A tube bender's carriage slides up and down between two 6 mm side plates, and this pin keeps it upright. From the middle of the machine, the pin passes through 20.25 mm holes in two carriage cheeks, at 41 to 51 mm on each side, and then through 20.6 mm wide vertical slots in the plates, at 53 to 59 mm. Friction at a shaft 50 mm below tips the carriage with 7.5 N m, or 150 N at the pin. A screw's end stays 10.9 mm above the pin's axis, and a crank sweeps past 118 mm from the middle. The slots are greased but dusty, and the pin must not work out sideways. The yearly number is 2,000.

The slot decides the diameter. At 20 mm the pin has 0.6 mm of play in it, which leaves room for paint and dirt, and it still clears the screw's end by 0.9 mm. The 150 N load hardly stresses it, so I choose plain C45 bar for wear rather than strength.

To keep it in place I put a 3 mm washer and a standard circlip outside each plate. The grooves, 19 mm in diameter and 1.3 mm wide, start 63 mm from the middle: 59 mm to the plate's face, 1 mm of side play and 3 mm of washer.

The pin is 132 mm long, so it ends 66 mm out, well inside the crank's path. It is turned, with 0.5 mm chamfers to lead it through the holes, and blackened.

The part in CadQuery (millimetres):

```python
"""Guide pin."""

import math
import cadquery as cq

PLATE_T = 6
GAP = 106  # between the plates
FACE = GAP / 2 + PLATE_T
EDGE = 0.5
SIDE_PLAY = 1  # outside each plate: room for the coat and the tolerances of plate and washer
PIN_L = 132
CLIP_20 = (19, 1.2, 2.6, 4, 2)  # DIN 471: groove, thickness, width, lug, plier hole
GROOVE_W = 1.3
WASHER_20 = (21, 37, 3)
WASHER_Y = FACE + SIDE_PLAY
CLIP_Y = WASHER_Y + WASHER_20[2]
SHAFT_D = 20


def clip_groove(z):
    """The ring to cut for a DIN 471 groove in a 20 mm shaft; it runs outward from its place."""
    return (
        cq.Workplane("XY", origin=(0, 0, z))
        .circle(SHAFT_D)
        .circle(CLIP_20[0] / 2)
        .extrude(math.copysign(GROOVE_W, z))
    )


pin = (
    cq.Workplane("XY")
    .circle(SHAFT_D / 2)
    .extrude(PIN_L / 2, both=True)
    .faces("<Z or >Z")
    .edges()
    .chamfer(EDGE)
    .cut(clip_groove(-CLIP_Y))
    .cut(clip_groove(CLIP_Y))
)

result = pin
```
